Please close the gear train in the right-hand pod of a toy robot. x runs forward from the pod's middle, y up from the floor, z outward from the pod's inner face; all in mm.

Three fixed 2 mm gear pins end at z 13, at (1.05, 28), (12.8, 23.75) and (24.55, 19.5). The gears on them reach z 8.3, 11.3 and 11.3, and must not climb off. The wheel axle at (44, 16) turns in this part by a nylon hub, 5.4 across, from z 11.3 to 13.4. A 32 mm wheel starts at z 13.4. At a stall the hub's gear is pushed sideways with about 16 N.

The tub offers posts that end at z 11.6: three for 2.2 mm screws at (-6, 16), (13, 9) and (42, 36.5), and two with 2.27 mm dowels, 5 tall, at (33, 34.5) and (-11, 21). Keep clear of 5 mm posts at (0, 9.5) and (50.5, 36). Greased, indoors; 100,000 a year.

This part is a bearing as well as a lid, so I mould it in acetal, on which the greased nylon hub runs well. A flat 1.5 mm plate fills z 11.6 to 13.1 and leaves 0.3 mm to the wheel. The hub's hole is 5.55 mm, which gives 0.15 mm of play.

One dowel enters a round hole and sets the position. The other enters a slot along the line between them, so a small error in their distance does not jam the plate. The dowels rise past the pins' tips and guide the plate before the pins enter.

The pins already stand fast in the tub. Their seats here are 2.2 mm wide and only back the tips, so all three enter at once. Small outer bosses give these blind seats their depth; the nearest stays 1.6 mm clear of the tyre. The first gear ends lower than the others, so a boss reaches down to z 8.5 and keeps it in place. The edge is notched round the two posts.

The model, in FreeCAD:

```python
"""Gear plate right. Its blind seats shut in the three gear pins; pins, teeth and journals are greased."""

import FreeCAD as App
import Part
from FreeCAD import Vector
from math import acos, atan2, cos, degrees, dist, radians, sin, sqrt, tan

RIB = 1.2
LEAST_DRAFT = 0.6
JOURNAL_PLAY = 0.15
PIN_ROOM = 0.2  # a gear's pin stands fast in its case, and has this room in the plate or lid that backs it
SMALL = dict(d=2.2, pilot=1.7, clear=2.5, boss=4.8, well=4.8)  # tapping screws of pods, links and board
MODULE, SHIFT, PINION_Z, GEAR_Z = 0.5, 0.25, 10, 40
GEAR_W = 2.5
PINION_W = 3.3
PIN_D = 2
STAGE = MODULE * (PINION_Z + GEAR_Z) / 2
WHEEL_D = 32
LAST_STAGE = MODULE * (GEAR_Z - 2 * SHIFT)  # transfer gear to axle gear
AXLE_JOURNAL = 5.4
AXLE = (44, WHEEL_D / 2)
DRIVE_MOTOR = (-10.7, 32.25)
DRIVE_PIN_L, DRIVE_PIN_Z, END_PLAY = 12, 1, 0.4
PEG_D = 2.4
PLATE_SCREWS, PLATE_Z, PLATE_T = [(-6, 16), (13, 9), (42, 36.5)], 11.6, 1.5
PLATE_DOWELS = [(33, 34.5), (-11, 21)]
GEARS_Z, WHEEL_Z = 2.5, 13.4


def slope(angle):
    return tan(radians(angle))


def polar(origin, length, angle):
    return origin[0] + length * cos(radians(angle)), origin[1] + length * sin(radians(angle))


def bearing(a, b):
    return degrees(atan2(b[1] - a[1], b[0] - a[0]))


def apex(a, from_a, b, from_b):
    """The point at these distances from a and b, to the left of the way from a to b."""
    base = dist(a, b)
    return polar(a, from_a, bearing(a, b) + degrees(acos((from_a**2 + base**2 - from_b**2) / (2 * from_a * base))))


def slot(a, b, width):
    """A round-ended slot whose ends are centred on a and b."""
    way, corner = bearing(a, b), width / sqrt(2)
    return [(*polar(end, corner, way + turn), width / 2) for end, turn in ((a, 135), (a, 225), (b, -45), (b, 45))]


def outline(corners, z):
    """The face of a polygon (x, y, corner radius) at height z."""
    points = [Vector(x, y, z) for x, y, _ in corners]
    bends = []
    for k, here in enumerate(points):
        back, on = (points[k - 1] - here).normalize(), (points[(k + 1) % len(points)] - here).normalize()
        half, inward = acos(back.dot(on)) / 2, (back + on).normalize()
        r = corners[k][2]
        bends.append((here + back * (r / tan(half)), here + inward * (r / sin(half) - r), here + on * (r / tan(half))))
    edges = []
    for (start, middle, end), following in zip(bends, bends[1:] + bends[:1]):
        edges.append(Part.Arc(start, middle, end).toShape())
        if (following[0] - end).Length > 1e-5:
            edges.append(Part.LineSegment(end, following[0]).toShape())
    return Part.Face(Part.Wire(edges))


def pad(corners, z0, z1):
    """Extrudes an outline from z0 to z1."""
    return outline(corners, z0).extrude(Vector(0, 0, z1 - z0))


def boss(at, d, z0, z1, draft=LEAST_DRAFT):
    """Bosses that are d across at their free end z1, and thicker at z0."""
    height = abs(z1 - z0)
    foot = d + 2 * height * slope(draft)
    return [Part.makeCone(foot / 2, d / 2, height, Vector(x, y, z0), Vector(0, 0, z1 - z0)) for x, y in at]


def hole(at, d, z0, z1):
    return [Part.makeCylinder(d / 2, z1 - z0, Vector(x, y, z0)) for x, y in at]


def seat(at, d, mouth, floor):
    """Blind holes for pins and screws, with a lead-in."""
    lead = 0.3
    return [
        Part.makeCone(d / 2 + 0.3, d / 2, lead, Vector(x, y, mouth)).fuse(
            Part.makeCylinder(d / 2, floor - mouth - lead, Vector(x, y, mouth + lead))
        )
        for x, y in at
    ]


TRANSFER = apex(AXLE, LAST_STAGE, DRIVE_MOTOR, 3 * STAGE)
FIRST, SECOND = [polar(DRIVE_MOTOR, k * STAGE, bearing(DRIVE_MOTOR, TRANSFER)) for k in (1, 2)]

edge = [(-9.5, 12.7, 3), (5, 14, 2), (9.5, 6.2, 2), (17, 6.2, 3), (53, 11, 5), (53, 23, 5), (45.3, 30.5, 3), (45.3, 39.7, 2.5), (40, 39.7, 2), (-4, 33, 5), (-15.8, 21, 4)]
floor, first_face = DRIVE_PIN_Z + DRIVE_PIN_L + END_PLAY, GEARS_Z + GEAR_W + PINION_W + 0.2

plate = pad(edge, PLATE_Z, PLATE_Z + PLATE_T)
bosses = boss([FIRST], 4.4, PLATE_Z, first_face)
bosses += boss([FIRST, SECOND, TRANSFER], 4.2, PLATE_Z + PLATE_T, floor + RIB)
plate = plate.multiFuse(bosses).removeSplitter()

cuts = seat([FIRST], PIN_D + PIN_ROOM, first_face, floor)
cuts += seat([SECOND, TRANSFER], PIN_D + PIN_ROOM, PLATE_Z, floor)
cuts += seat([AXLE], AXLE_JOURNAL + JOURNAL_PLAY, PLATE_Z, WHEEL_Z)
cuts += seat(PLATE_DOWELS[:1], PEG_D + 0.05, PLATE_Z, WHEEL_Z)
slot_ends = [polar(PLATE_DOWELS[1], way * 0.4, bearing(*PLATE_DOWELS)) for way in (-1, 1)]
cuts.append(pad(slot(*slot_ends, PEG_D + 0.05), PLATE_Z, WHEEL_Z))
cuts += hole(PLATE_SCREWS, SMALL["clear"], PLATE_Z, WHEEL_Z)
for tool in cuts:
    plate = plate.cut(tool)

result = plate.removeSplitter()
Part.show(result)
```
